Two of these lift a robot's work table off its carriage, so that the table passes over a fixed cover. Datum: the carriage's top face and its centre.

- The carriage has M4 threads at ±32 mm along the travel and ±57.5 across. Its ends are at ±45.5, its outer edges at ±62.
- The cover's edges are at ±51 across; its top is 5 mm above the carriage's top.
- The table is 170 mm square, with M4 screws passing down on the same pattern.
- Load: 80 N anywhere on the table, and quick reversals at about 6 m/s².
- The table should stand low but clear the cover by at least 2 mm.
- Both risers must match in height, or the table rocks.
- 600 a year.

Between the cover's edge at 51 and the carriage's edge at 62 there is an 11 mm strip. A plain bar 9 mm wide, centred on the threads, stays 2 mm clear of the cover and ends flush with the carriage.

It is 8 mm high, which leaves 3 mm over the cover and no needless height under the work. At 80 mm long it reaches 8 mm past each screw and stays within the carriage.

Two 4.5 mm holes let the table's screws pass straight through into the carriage, so the riser is only squeezed. The worst load is 80 N on a corner of the table. The nearer riser then takes 80 × 142.5 / 115 = 99 N, 45 mm beyond its end, which pulls its far screw with 99 × 45 / 72 = 62 N. That is little for M4.

I mill it from 6061 plate, because the height has to match between the two. Anodising keeps it from marking.

The model, in build123d:

```python
"""Table riser. The origin is under its own middle, on the carriage's top face and 57.5 mm across from the carriage's centre; x runs along the travel."""

from build123d import *

def both(half, middle=0):
    return middle - half, middle + half


def grid(us, vs):
    return [(u, v) for u in us for v in vs]


CLEAR = {2: 2.4, 3: 3.4, 4: 4.5, 5: 5.5, 6: 6.6, 8: 9}
RISER_W = 9
RISER_H = 8
RISER_L = 80
RISER_HOLE = 32
ADD = Mode.ADD
CUT = Mode.SUBTRACT
DOWN = (Align.CENTER, Align.CENTER, Align.MAX)
FACING = {"+z": (0, 0, 0), "-z": (180, 0, 0), "+x": (0, 90, 0), "-x": (0, -90, 0), "+y": (-90, 0, 0), "-y": (90, 0, 0)}


def spots(facing, level, points):
    """Places on a face, each with its z out of the face; points give the other two coordinates in the order x, y, z."""
    k = "xyz".index(facing[1])
    return [Location((*p[:k], level, *p[k:]), FACING[facing]) for p in points]


def block(x0, x1, y0, y1, z0, z1, mode=ADD):
    with Locations(((x0 + x1) / 2, (y0 + y1) / 2, (z0 + z1) / 2)):
        Box(abs(x1 - x0), abs(y1 - y0), abs(z1 - z0), mode=mode)


def drill(places, d, depth, point=False):
    with Locations(*places):
        Cylinder(d / 2, depth, align=DOWN, mode=CUT)
        if point:
            with Locations((0, 0, -depth)):
                Cone(0, d / 2, 0.3 * d, align=DOWN, mode=CUT)


with BuildPart() as part:
    block(*both(RISER_L / 2), *both(RISER_W / 2), 0, RISER_H)
    drill(spots("+z", RISER_H, grid(both(RISER_HOLE), [0])), CLEAR[4], RISER_H)

result = part.part
```
